Behind the woven panel of a drawer front lies a part that takes the pull of the knob, as the weave cannot. Datum: the middle of the panel.

The frame's window is 346 x 64 mm. Round it runs a slot 6 mm deep and 6 mm wide, which also holds the 1.4 mm weave; weave and part are glued together, and the frame is closed round them. The knob stands in the middle of the front. An M4 x 16 screw comes from inside the drawer, with a head 9.4 mm across, and has to reach about 10 mm into the knob.

Allow a 50 N tug on a stuck drawer. The part can be seen through the holes in the weave, so it should be dark brown. Make 10,000 a year.

The slot leaves 4.6 mm behind the weave, so I take 4 mm MDF sheet and keep 0.6 mm for glue and paint. The screw then has 16 - 4 - 1.4 = 10.6 mm left for the knob.

For strength, I treat the middle as a strip 64 mm wide that spans the 64 mm window. A 50 N tug bends it with 50 x 64 / 4 = 800 Nmm. Less the screw hole, the section modulus is 159 mm³, and the stress is 5 N/mm², which is low for MDF.

The sheet is 357 x 75 mm. It enters the slot by 5.5 mm on all four sides and has 0.5 mm of room at each edge, so the frame's joints can close. One 4.5 mm hole in the middle takes the screw. The part is sawn, drilled in a jig and painted brown.

The model, in CadQuery:

```python
"""Cane backer."""

import cadquery as cq

FRONT_W, FRONT_H, FRAME = 424, 142, 39
SLOT_DEPTH = 6
PANEL_ROOM = 0.5
BACKER_T = 4
KNOB_CLEAR = 4.5
WINDOW_W, WINDOW_H = FRONT_W - 2 * FRAME, FRONT_H - 2 * FRAME
PANEL_W, PANEL_H = (size + 2 * (SLOT_DEPTH - PANEL_ROOM) for size in (WINDOW_W, WINDOW_H))

# The XZ workplane faces -y, so the thickness is extruded backwards.
result = (
    cq.Workplane("XZ")
    .rect(PANEL_W, PANEL_H)
    .circle(KNOB_CLEAR / 2)  # knob screw hole
    .extrude(-BACKER_T)
)
```
